The uppermost slide of a fork arm goes into a pallet's pocket and carries half the load. It straddles the slide below. Heights count from the centre of that slide's side tracks.

- The slide below is 140 mm wide and 1,300 mm long. Its top is at +30 mm, with 8 mm chamfers, and its tracks are 26.2 mm high and 13 mm deep.
- Rollers, 26 x 12 mm with short M10x1 studs, run in those tracks. Plastic guide blocks, each 56 x 22 mm on two M5 screws 30 mm apart, steer sideways.
- Travel is 850 mm each way. At 840 mm it carries 500 kg, spread over 1,000 mm; hoisting adds a quarter.
- Below its roof hang two chain anchors, each on two M5 screws 22 mm apart, 48 mm off centre and 536 mm from the middle, at diagonal corners. Two stop blocks, each 30 x 11 mm on two M4 screws 14 mm apart, sit 16 mm off centre, 555 mm from the middle, at the same corners. Anchors and stops run in grooves in the top of the slide below.
- Load face at +45 mm at most; width 180 mm at most.
- 240 a year.

A channel open at the bottom straddles the lower slide and keeps the stack low. I bend it from 8 mm S355, 159 mm wide and 56.5 mm high, with its load face at +39.5 mm. The inner bend radius of 12 mm clears the chamfers.

About 72 % of the load overhangs the last support near 620 mm. The moment is 4,905 x 0.72 x 360 x 1.25 = 1.59 kN m, which gives about 180 MPa at a roller hole.

Bending isn't accurate enough for rollers, so their seats are milled afterwards, 0.5 mm into each leg, and the holes are drilled and tapped from there. Twelve rollers a side are spread along the legs, so that several stay in the tracks at full travel. A 3 mm hole in the seam of each thread takes a locking pin; the stud's half is drilled once the roller is tight.

The body is 1,120 mm long, with a tapered 25 mm lip at each end. The anchors' screws are countersunk, and the stops lie in milled seats that take their blow.

CAD program (CadQuery, mm):

```python
"""Top slide. The centre of the side tracks, from which the brief counts heights, is at z = 246."""

import math
import cadquery as cq

CLEAR = {4: 4.5, 5: 5.5, 6: 6.6, 8: 9, 10: 11}
SUNK_HEAD = 2.24  # ISO 10642, times the thread
BLOCK_HOLE_PITCH = 30
STOP_L = 30
STOP_SUNK = 3.5
STOP_SCREW = 4
STOP_SCREW_PITCH = 14
STOP_GROOVE = 12
STOP_CORNER = 5.5
STOP_ROOM = 1
STUD = 10
ROLLER_Z = 246
SMALL_BLOCK = (56, 22, 5)
LEAF_PITCH = 9.525
LEAF_PITCHES = 225
LEAF_X, LEAF_LOW_Z, LEAF_HIGH_Z = 48, 221.5, 271
TONGUE_L = 12
TONGUE_NOSE = 4.5
TENSION_L = 36
TENSION_Y = -588
THIN_NUT_H = 4
TAKE_UP = 10  # of the chain's tensioner
ANCHOR_L = 44
ANCHOR_Y = TENSION_Y + TENSION_L / 2 + TAKE_UP + THIN_NUT_H
ANCHOR_PIN_Y = ANCHOR_Y + ANCHOR_L - TONGUE_NOSE
PULLEY_Y = 520
PULLEY_WRAP = (LEAF_HIGH_Z - LEAF_LOW_Z) / 2
TOP_ANCHOR_L = 40
TOP_ANCHOR_PITCH = 22
TOP_PIN_Y = round(2 * PULLEY_Y + math.pi * PULLEY_WRAP - ANCHOR_PIN_Y - LEAF_PITCHES * LEAF_PITCH, 1)
TOP_ANCHOR_Y = TOP_PIN_Y + TONGUE_NOSE - TONGUE_L - TOP_ANCHOR_L / 2
TOP_X, TOP_Y, TOP_T, TOP_BEND_R, TOP_BOTTOM, TOP_Z = 79.5, 560, 8, 12, 229, 285.5
TOP_SEAT_X, TOP_SEAT_Z = 72, 261  # the seats of rollers and guide blocks are milled after bending
LIP_L, LIP_ROOT_X, LIP_TIP_X = 25, 58.5, 46
TOP_ROLLER_Y = (55, 175, 205, 235, 510, 540)
SEAM_PIN = 3
SEAM_PIN_R = 5.5
TOP_BLOCK_Y = (280, 465)
TOP_STOP_X, TOP_STOP_Y = 16, -555  # fitted from below, where the slide overhangs


def both(values):
    """The places on both sides of the middle."""
    return sorted([-v for v in values] + list(values))


def block_holes(centres):
    return [y + d for y in both(centres) for d in both([BLOCK_HOLE_PITCH / 2])]


def slab(x, y, bottom, top):
    """A block reaching x and y to both sides of the middle."""
    return cq.Workplane("XY", origin=(0, 0, bottom)).box(2 * x, 2 * y, top - bottom, centered=(True, True, False))


def cross_holes(ys, z, d):
    """Drills through both side walls."""
    return cq.Workplane("YZ").pushPoints([(y, z) for y in ys]).circle(d / 2).extrude(TOP_X, both=True)


STOP_SCREW_Y = both([STOP_SCREW_PITCH / 2])

TOP_IN = TOP_X - TOP_T
TOP_UNDER = TOP_Z - TOP_T
TOP_ANCHOR_SCREWS = [(s * LEAF_X, s * (TOP_ANCHOR_Y + d)) for s in (1, -1) for d in both([TOP_ANCHOR_PITCH / 2])]

outside = slab(TOP_X, TOP_Y, TOP_BOTTOM, TOP_Z).edges("|Y and >Z").fillet(TOP_BEND_R + TOP_T)
inside = slab(TOP_IN, TOP_Y, TOP_BOTTOM, TOP_UNDER).edges("|Y and >Z").fillet(TOP_BEND_R)

lip = (
    cq.Workplane("XY", origin=(0, 0, TOP_UNDER))
    .polyline([
        (LIP_ROOT_X, TOP_Y),
        (LIP_TIP_X, TOP_Y + LIP_L),
        (-LIP_TIP_X, TOP_Y + LIP_L),
        (-LIP_ROOT_X, TOP_Y),
    ])
    .close()
    .extrude(TOP_T)
)

# The seats of the stop blocks, wide enough for a block's square back
stop_seats = (
    cq.Workplane("XY", origin=(0, 0, TOP_UNDER))
    .pushPoints([(s * TOP_STOP_X, s * (TOP_STOP_Y + STOP_ROOM / 2)) for s in (-1, 1)])
    .rect(STOP_GROOVE + 2 * STOP_CORNER, STOP_L + STOP_ROOM)
    .extrude(STOP_SUNK)
    .edges("|Z")
    .fillet(STOP_CORNER)
)

result = (
    outside
    .cut(inside)
    .cut(slab(TOP_SEAT_X, TOP_Y, TOP_BOTTOM, TOP_SEAT_Z))
    .union(lip)
    .union(lip.mirror("XZ"))
    .cut(stop_seats)
    .cut(cross_holes(both(TOP_ROLLER_Y), ROLLER_Z, STUD))
    .cut(cross_holes(both(TOP_ROLLER_Y), ROLLER_Z + SEAM_PIN_R, SEAM_PIN))
    .cut(cross_holes(block_holes(TOP_BLOCK_Y), ROLLER_Z, SMALL_BLOCK[2]))
    .faces(">Z")
    .workplane(origin=(0, 0, TOP_Z))
    .pushPoints([(s * TOP_STOP_X, s * TOP_STOP_Y + y) for s in (-1, 1) for y in STOP_SCREW_Y])
    .hole(STOP_SCREW)
    .faces(">Z")
    .workplane(origin=(0, 0, TOP_Z))
    .pushPoints(TOP_ANCHOR_SCREWS)
    .cskHole(CLEAR[5], SUNK_HEAD * 5, 90)
)
```
